- Driven wheel of a small rover on dry sand and gravel, 45 rpm.
- Datum: the wheel's inner face, on the axle; z outboard. The axle is 80 mm above hard ground.
- Hub motor: Ø50 mm body, reaching from inboard to z = 56. Its output flange, Ø42, faces outboard at z = 60, with a Ø20 x 3 mm pilot and four M4 threads on a 32 mm circle.
- A fixed dust shield, Ø86 mm, reaches in to z = 8 and needs 1 mm of air.
- A seal ring, Ø124 outside and Ø88 inside, lies 3 mm deep in the inner face, held by four 2.9 mm tapping screws on a 57.5 mm radius.
- Load: 162 N on the tread in a jolt; torque 5 N m at peak.
- Room outboard: to z = 151.
- 40 a year.

The wheel must reach over its motor, so it is a drum on a bell. The bell narrows from 44 mm radius at the mouth to 26 mm at the flange, and sand that gets in runs back out. At 40 a year a mould does not pay; PA12 printed from powder needs no supports under the bell's seat.

The drum is 107 mm wide, for low pressure on sand. It is 160 mm across at its crest and 136 mm at the open end, so it slides round in a turn instead of digging in an edge. Twenty-four grousers, 4.5 mm high, stand on a 2.5 mm skin. Eight ribs tie skin and bell together.

The 4 mm web takes four M4 screws. Nylon creeps, so pressure under the 9 mm washers is kept to 15 MPa, or 716 N a screw. Friction of 0.15 at 16 mm then holds 6.9 N m, above the 5 N m peak. Bosses with 2.2 mm pilot holes take the seal ring's screws.

The model, in FreeCAD:

```python
"""Rear wheel. Origin: the inner face. A barrelled drum, open outward, on a bell that covers the motor."""

import math
import FreeCAD as App
import Part
from FreeCAD import Vector

CLEAR = {3: 3.4, 4: 4.5, 5: 5.5, 10: 10.5}
LEAD_IN = 0.5
PRINT_PLAY = 0.4
WHEEL_R = 80
WHEEL_W = 107
WHEEL_CREST = 30
WHEEL_CROWN = 255
GROUSERS, GROUSER_H, GROUSER_ANGLE, WHEEL_WALL, WHEEL_LIP = 24, 4.5, 2, 2.5, 3
SEAL_R = (44, 62)
SEAL_SUNK = 3
SEAL_BOLT_R = 57.5
SEAL_PILOT = (2.2, 9)
WHEEL_BELL = ((SEAL_R[0], SEAL_SUNK), (SEAL_R[0], 10), (29, 56), (26, 60))  # widens toward its mouth, so that sand runs out
WHEEL_WEB, WHEEL_RIBS, WHEEL_RIB_H = 4, 8, 34
OUTPUT_PILOT = (20, 3)
OUTPUT_BOLT_R = 16
AXIS = Vector(0, 0, 1)


def around(shape, count, start=0):
    """Copies of a shape, evenly spaced about the wheel's axis."""
    return [shape.rotated(Vector(), AXIS, start + 360 / count * k) for k in range(count)]


def crown_point(depth, z):
    """The point at height z, at a depth under the wheel's crowned envelope."""
    r = WHEEL_R - WHEEL_CROWN + math.sqrt((WHEEL_CROWN - depth) ** 2 - (z - WHEEL_CREST) ** 2)
    return Vector(r, 0, z)


def crown_arc(depth, z1, z2):
    return Part.Arc(crown_point(depth, z1), crown_point(depth, (z1 + z2) / 2), crown_point(depth, z2)).toShape()


def line(a, b):
    return Part.LineSegment(a, b).toShape()


seat, pilot = WHEEL_BELL[-1][1], (OUTPUT_PILOT[0] + PRINT_PLAY) / 2
outer = [(r + WHEEL_WALL + 0.5, z + (WHEEL_WEB if z == seat else 1)) for r, z in WHEEL_BELL]
drum_out, drum_in = GROUSER_H, GROUSER_H + WHEEL_WALL

# the grousers stand on the lip and reach 1 mm into the drum
grouser_root = GROUSER_H + 1
grouser = Part.Face(Part.Wire([
    crown_arc(0, WHEEL_LIP, WHEEL_W),
    line(crown_point(0, WHEEL_W), crown_point(grouser_root, WHEEL_W)),
    crown_arc(grouser_root, WHEEL_W, WHEEL_LIP),
    line(crown_point(grouser_root, WHEEL_LIP), crown_point(0, WHEEL_LIP)),
])).revolve(Vector(), AXIS, GROUSER_ANGLE)

# lip, drum, seal seat and bell in one section
seat_top = SEAL_SUNK + WHEEL_WALL
bell = [
    (SEAL_R[1] + WHEEL_WALL, WHEEL_LIP),
    (SEAL_R[1] + WHEEL_WALL, seat_top),
    (outer[0][0], seat_top),
    *outer[1:],
    (pilot, seat + WHEEL_WEB),
    (pilot, seat + LEAD_IN),
    (pilot + LEAD_IN, seat),
    *WHEEL_BELL[:0:-1],
    (SEAL_R[0], 0),
]
bell_line = Part.makePolygon([crown_point(drum_in, WHEEL_LIP)] + [Vector(r, 0, z) for r, z in bell])
section = Part.Wire([
    line(Vector(SEAL_R[0], 0, 0), crown_point(0, 0)),
    crown_arc(0, 0, WHEEL_LIP),
    line(crown_point(0, WHEEL_LIP), crown_point(drum_out, WHEEL_LIP)),
    crown_arc(drum_out, WHEEL_LIP, WHEEL_W),
    line(crown_point(drum_out, WHEEL_W), crown_point(drum_in, WHEEL_W)),
    crown_arc(drum_in, WHEEL_W, WHEEL_LIP),
    *bell_line.Edges,
])
wheel = Part.Face(section).revolve(Vector(), AXIS, 360)

# ribs between bell and drum
web = [
    (WHEEL_BELL[0][0] + 1, 1),
    (WHEEL_R - GROUSER_H - 3, 1),
    (WHEEL_R - GROUSER_H - 1, WHEEL_RIB_H),
    (WHEEL_BELL[2][0] + 9, WHEEL_RIB_H),
    (WHEEL_BELL[1][0] + 1, WHEEL_BELL[1][1] + 1),
]
rib = Part.Face(Part.makePolygon([Vector(x, -1, z) for x, z in web + web[:1]])).extrude(Vector(0, 2, 0))

seal_bolt = Vector(SEAL_BOLT_R, 0, SEAL_SUNK)
boss = Part.makeCylinder(3.5, SEAL_PILOT[1] + 2, seal_bolt)
wheel = wheel.multiFuse(around(grouser, GROUSERS, -GROUSER_ANGLE / 2) + around(rib, WHEEL_RIBS) + around(boss, 4))
wheel = wheel.removeSplitter()

wheel = wheel.cut(Part.makeCylinder(SEAL_R[1] + PRINT_PLAY / 2, SEAL_SUNK))
seal_hole = Part.makeCylinder(SEAL_PILOT[0] / 2, SEAL_PILOT[1], seal_bolt)
output_hole = Part.makeCylinder(CLEAR[4] / 2, WHEEL_WEB, Vector(OUTPUT_BOLT_R, 0, seat))
wheel = wheel.cut(around(seal_hole, 4) + around(output_hole, 4, 45))

result = wheel.removeSplitter()
Part.show(result)
```
